- Seals a loose lid to a vacuum pot, and stays on the lid when it is lifted.
- Lid: flat disc, 297 mm across, 19 mm thick, edges chamfered 0.5 mm.
- Pot rim: a rounded steel bead of 3.5 mm radius, its crown on a circle 282 mm across. The lid may be laid 5 mm off centre.
- Starts to seal under the lid's own weight; then the atmosphere presses with 6.2 kN.
- A clear view at least 215 mm across must remain through the lid.
- Must come off by hand for cleaning. Resin vapour, 5 to 50 °C.
- Needed: 3,000 a year.

The seal has to hold itself on the disc, so it is a U-section ring that wraps the lid's edge. Its channel is 1 mm smaller in radius than the lid and 0.6 mm lower than the lid's thickness, so it grips without glue and peels off again.

Silicone of 60 Shore A is soft enough to start sealing under little weight, and cured resin comes off it easily. The flanges are 5 mm thick. Under 6.2 kN I estimate that the bead sinks 1.1 mm, 22 %, which keeps steel well away from the lid.

The flanges reach in to 121 mm radius. That is 20 mm inside the bead's crown and leaves a 242 mm view. Both flanges are alike, so the ring fits either way up.

It is moulded between two plates round a loose disc. To come off the disc, the inner edge stretches from 121 to 147.5 mm radius, 22 %, which silicone takes easily.

The part in build123d (millimetres):

```python
"""Rim gasket."""

from build123d import *

LID_R, LID_T, LID_CHAMFER = 148.5, 19, 0.5  # the edge inside the gasket
GASKET_R, GASKET_INNER_R, FLANGE_T = 150, 121, 5  # 60 Shore A
CHANNEL_R, CHANNEL_GRIP = LID_R - 1, 0.3  # the gasket is stretched over the lid

low, high = CHANNEL_GRIP - FLANGE_T, LID_T - CHANNEL_GRIP + FLANGE_T
with BuildPart() as gasket:
    with BuildSketch(Plane.XZ) as channel:
        Polygon((GASKET_INNER_R, low), (GASKET_R, low), (GASKET_R, high), (GASKET_INNER_R, high), align=None)
        fillet(channel.vertices(), 0.6)
        with Locations((0, CHANNEL_GRIP)):
            Rectangle(CHANNEL_R, LID_T - 2 * CHANNEL_GRIP, align=Align.MIN, mode=Mode.SUBTRACT)
        chamfer(channel.vertices().filter_by_position(Axis.X, CHANNEL_R - 0.1, CHANNEL_R + 0.1), LID_CHAMFER)
    revolve()

result = gasket.part
```
